- The shaft's half of a plug-in coupling. A user lowers a stirrer motor onto a bioreactor without seeing the coupling, and it must engage from any angle.
- Datum: the top face of the bearing housing, which does not turn. The hub must clear it.
- Shaft: 5.57 mm thick, ending at 10.5 mm, with a flat 0.5 mm deep from 3 to 9 mm.
- The motor's half is an acetal tongue 15 mm wide and 2.6 mm thick. Its 60° chisel edge comes down to 11.5 mm, it has full thickness from 13.6 mm, and its round shoulder is at 23 mm. The motor's rotor turns freely when off.
- The motor's sleeve, 20 mm inside, passes down around the hub.
- Peak torque 0.2 N m, speed 1,400 rpm.
- The hub stays on during steaming at 121 °C, without the motor.
- 300 a year.

If the jaws had flat tops, the tongue could come to rest on them. Here each of the six jaws rises to a single point at the rim with 60° flanks, so the chisel edge slides off to one side and turns the free rotor by at most 30°.

The hub is 15 mm across, like the tongue, and leaves 2.5 mm to the sleeve. It runs from 1 to 22 mm, clear of the housing below and of the tongue's shoulder above. The slots' floor at 11 mm lies 0.5 mm above the shaft's end and 0.5 mm below the edge.

The slots are 3 mm wide, 0.4 mm more than the tongue. Their flanks stand straight for 7.1 mm, of which the tongue's full thickness covers 4.5 mm. At the rim each of two jaws takes about 0.2 / (2 x 0.0075) = 13 N.

It is turned from 316L, which stands the steam. Three cuts straight across make all six slots. An M4 set screw, 5 mm above the hub's lower end, meets the middle of the shaft's flat.

The model, in build123d:

```python
"""Jaw hub. z = 0 is the slots' floor, 11 mm above the top face of the bearing housing; z points up."""

from math import pi, radians, sin, tan
from build123d import *

LID_D = 160
HUB_BORE = 5.6  # slides onto the 5.57 mm shaft
JAW_D = 15
JAW_HUB_L = 10
JAW_L = 11
JAWS = 6
JAW_SLOT = 3
JAW_POINT = 60
JAW_SLOPE = tan(radians(JAW_POINT / 2))
JAW_HUB = [(JAW_D, -JAW_HUB_L, 0.4), (JAW_D, JAW_L)]
UP = (Align.CENTER, Align.CENTER, Align.MIN)
CUT = Mode.SUBTRACT


def radial(r, angle, z):
    """A place at radius r whose z axis points outward."""
    return Rot(0, 0, angle) * Pos(r, 0, z) * Rot(0, 90, 0)


def contour(points):
    """The (radius, z) corners of a turned outline, with its chamfers."""
    ends = [(points[0][0] + 1, points[0][1]), *points, (points[-1][0] + 1, points[-1][1])]
    out = []
    for before, (d, z, *edge), after in zip(ends, ends[1:], ends[2:]):
        for other in (before, after) if edge else [None]:
            if other is None:
                out.append((d / 2, z))
            elif other[1] == z:
                out.append((d / 2 + edge[0] * (-1 if other not in points or other[0] < d else 1), z))
            else:
                out.append((d / 2, z + edge[0] * (1 if other[1] > z else -1)))
    return out


def bore_contour(points):
    """The same for a bore, whose chamfers open outward."""
    return [(-r, z) for r, z in contour([(-d, *rest) for d, *rest in points])]


def section(outline, bore=None, grooves=()):
    """Half the section of a turned piece, in the XZ plane."""
    outside = contour(outline)
    inside = bore_contour(bore) if bore else [(0, outside[0][1]), (0, outside[-1][1])]
    with BuildSketch(Plane.XZ) as half:
        Polygon(*outside, *inside[::-1], align=None)
        for d, z0, z1 in grooves:
            with Locations((d / 2, z0)):
                Rectangle(LID_D, z1 - z0, align=Align.MIN, mode=CUT)
    return half.sketch


def rounded(points):
    """A face in the XZ plane through (r, z) or (r, z, radius) corners."""
    with BuildSketch(Plane.XZ) as face:
        Polygon(*[p[:2] for p in points], align=None)
        for r, z, radius in (p for p in points if len(p) == 3):
            fillet(face.vertices().sort_by_distance((r, z, 0))[0], radius)
    return face.sketch


JAW_ANGLES = [k * 360 / JAWS for k in range(JAWS // 2)]
JAW_MOUTH = JAW_D / 2 * sin(pi / JAWS)  # half the width of a slot between the jaws' points
JAW_FLANK = JAW_L - (JAW_MOUTH - JAW_SLOT / 2) / JAW_SLOPE

slot = [(JAW_SLOT / 2, 0), (JAW_SLOT / 2, JAW_FLANK), (JAW_MOUTH + JAW_SLOPE, JAW_L + 1)]
with BuildPart() as hub:
    revolve(section(JAW_HUB), Axis.Z)
    for angle in JAW_ANGLES:
        extrude(Rot(0, 0, angle + 90) * rounded([*slot, *[(-x, z) for x, z in slot[::-1]]]), JAW_D, both=True, mode=CUT)
    Hole(HUB_BORE / 2)
    with Locations(radial(0, 0, -JAW_HUB_L / 2)):
        Cylinder(2, JAW_D, align=UP, mode=CUT)

result = hub.part
```
